- Closes the left side and the rear of a plug-in bay inside a mains-powered instrument, so that liquid and fingers in the bay can't reach the mains section. It also carries the bay's socket.
- Datum: middle of the bay's rear plane, at floor level; x to the right, y to the rear.
- Bay: 126 wide, open at the front 182 before the datum. The instrument's cover lies 216 above the floor.
- Floor: painted steel, 3 thick, earthed; M4 screws from below at (-74, -153), (-74, -33), (-44, 11), (46, 11).
- Rear plane: D-sub DA-15 socket at x 0, height 45, screws 33.3 apart; M4 guide pins at x ±40, height 45; fuse block with M3 screws at x -33 and -7, height 162.
- The right-hand wall's flange lies behind the rear plane from x 45 to 65 and from height 17 up, with one M4 screw at x 54, height 187.
- Load: about 50 N as the plug goes home.
- 400 a year.

The wall has to close two sides of the bay and hold a socket in place against a 50 N push. One piece of 2 mm galvanised steel, laser-cut and bent, does both, and its corner has no joint above the feet.

It is an L in plan with one upright bend, and it stands 212 above the floor, 4 under the cover. Two feet, 18 wide, turn outward, away from the bay, so the plug-in unit meets no screws. They hold clinch nuts, because 2 mm of sheet is too thin for M4 threads. Each foot stops short of the corner, which leaves room for the three bends to meet, but also a gap 5 high at the floor.

The socket sits only 45 above the rear foot, where the sheet is stiffest. Its cut-out is 28.8 x 11.4 and runs on into the two screw places. The right edge ends 2 short of the neighbouring wall, and that wall's flange covers the gap from behind, all but the lowest 17.

Left open, two gaps would let liquid run out to the mains section: the corner gap, 5 high, and the open foot of the right-hand gap, 2 wide and 17 high. So once both walls are screwed down, silicone sealant fills these two gaps and, on the bay's side, the groove under the bends of the feet, so that no liquid creeps under them. It is a neutral-curing one, because the acetic kind corrodes zinc.

At the right, the sealant also needs something to hold to. The right-hand wall's lower edge stands 5 above the floor over its rearmost 62, and liquid would run out beneath it. That wall's designer is asked to bring this edge down to 1 above the floor; the sealant then fills the slit that is left.

The wall must be earthed, as it can be touched with the plug-in unit out and has mains wiring behind it, and paint under its feet would insulate it. The floor's designer is asked to keep the paint off under the rear foot, 121 x 18, from x -60 to 61 and from the rear plane back, so that the two screws there clamp metal on metal. The sealant in the groove covers the bare steel that the bend leaves open.

The model, in CadQuery:

```python
"""Bay wall. The origin is the middle of the instrument's underside; the brief's datum lies at (24, 23, 3)."""

import math

import cadquery as cq

CLEAR = {3: 3.4, 4: 4.5, 5: 5.3}
CLINCH_HOLE = {3: 4.2, 4: 5.4}
SHEET = 2
BASE_T = 3
NEST = 0.4  # a side, for bends and paint, where one folded piece goes into another
ARM_Z = 4
ARM_T = 8
ARM_TOP = ARM_Z + ARM_T
MODULE_AT = cq.Vector(27, 210, ARM_TOP)
BAY_PLUG_Z, BAY_PLUG_HOLES, BAY_PLUG_CUT = 45, 33.3, (28.8, 11.4)  # D-sub DA-15, IEC 60807-3
BAY_PIN_X = 40
HOST_AT = cq.Vector(3, 393, 9)
HOST_W = 330
HOST_SIDE = HOST_W / 2 - SHEET - NEST
HOST_IN = HOST_SIDE - BASE_T
WALL_FOOT = 18
BAY_X = MODULE_AT.x - HOST_AT.x
BAY_W = 126
BAY_LEFT, BAY_RIGHT, BAY_FRONT, BAY_REAR, BAY_WALL_H = BAY_X - BAY_W / 2, BAY_X + BAY_W / 2, 4 - HOST_IN, 23, 215
BAY_WALL_BOLTS = [(BAY_LEFT - 11, -130), (BAY_LEFT - 11, -10), (-20, BAY_REAR + 11), (70, BAY_REAR + 11)]
BAY_CORNER_BOLT = (BAY_RIGHT - 9, 190)
FUSES_AT = (4, 165)
FUSE_HOLES = 13


def folded(plane, corner, a, b, length, t=SHEET):
    """Sheet with one square bend: the legs run a and b from the outer corner, and the inside radius is one thickness."""
    ta, tb = math.copysign(t, a), math.copysign(t, b)
    return (
        cq.Workplane(plane, origin=corner)
        .moveTo(a, 0)
        .lineTo(2 * ta, 0)
        .tangentArcPoint((0, 2 * tb), relative=False)
        .lineTo(0, b)
        .lineTo(ta, b)
        .lineTo(ta, 2 * tb)
        .tangentArcPoint((2 * ta, tb), relative=False)
        .lineTo(a, tb)
        .close()
        .extrude(length)
    )


def shifted(points, by):
    return [(a + by[0], b + by[1]) for a, b in points]


BAY_PINS = [(k * BAY_PIN_X, BAY_PLUG_Z) for k in (-1, 1)]


def bay_plug_opening(y, at):
    """The D-sub's cut-out, which runs on into the places of its two screws; y is the sheet's far face."""
    plane = cq.Workplane("XZ", origin=(0, y, 0)).center(*at)
    opening = plane.rect(*BAY_PLUG_CUT).extrude(SHEET).edges("|Y").fillet(0.5)
    screws = cq.Workplane("XZ", origin=(0, y, 0)).center(*at).slot2D(BAY_PLUG_HOLES + 3.2, 3.2).extrude(SHEET)
    return opening.union(screws)


BAY_Z = MODULE_AT.z - HOST_AT.z
FUSE_BOLTS = [(FUSES_AT[0] + k * FUSE_HOLES, FUSES_AT[1]) for k in (-1, 1)]

# When the wall is fitted, sealant fills the gaps at the floor, in the corner and at the right edge. The rear foot stands on bare metal, for the earth.
left, rear, right = BAY_LEFT - SHEET, BAY_REAR + SHEET, BAY_RIGHT - SHEET
wall_z = BASE_T + 2 * SHEET + 1
side_end = rear - 2 * SHEET - 1
rear_start = left + 2 * SHEET + 1

wall = folded("XY", (left, rear, wall_z), right - left, BAY_FRONT - rear, BAY_WALL_H - wall_z)
side_foot = folded("XZ", (BAY_LEFT, side_end, BASE_T), -WALL_FOOT, 20 - BASE_T, side_end - BAY_FRONT)
rear_foot = folded("YZ", (rear_start, BAY_REAR, BASE_T), WALL_FOOT, 20 - BASE_T, right - rear_start)

foot_holes = (
    cq.Workplane("XY", origin=(0, 0, BASE_T))
    .pushPoints(BAY_WALL_BOLTS)
    .circle(CLINCH_HOLE[4] / 2)
    .extrude(SHEET)
)
rear_holes = (
    cq.Workplane("XZ", origin=(0, rear, 0))
    .pushPoints([*shifted(BAY_PINS, (BAY_X, BAY_Z)), BAY_CORNER_BOLT])
    .circle(CLEAR[4] / 2)
    .extrude(SHEET)
)
fuse_holes = (
    cq.Workplane("XZ", origin=(0, rear, 0))
    .pushPoints(FUSE_BOLTS)
    .circle(CLEAR[3] / 2)
    .extrude(SHEET)
)

result = (
    wall.union(side_foot)
    .union(rear_foot)
    .cut(foot_holes)
    .cut(rear_holes)
    .cut(fuse_holes)
    .cut(bay_plug_opening(rear, (BAY_X, BAY_Z + BAY_PLUG_Z)))
)
```
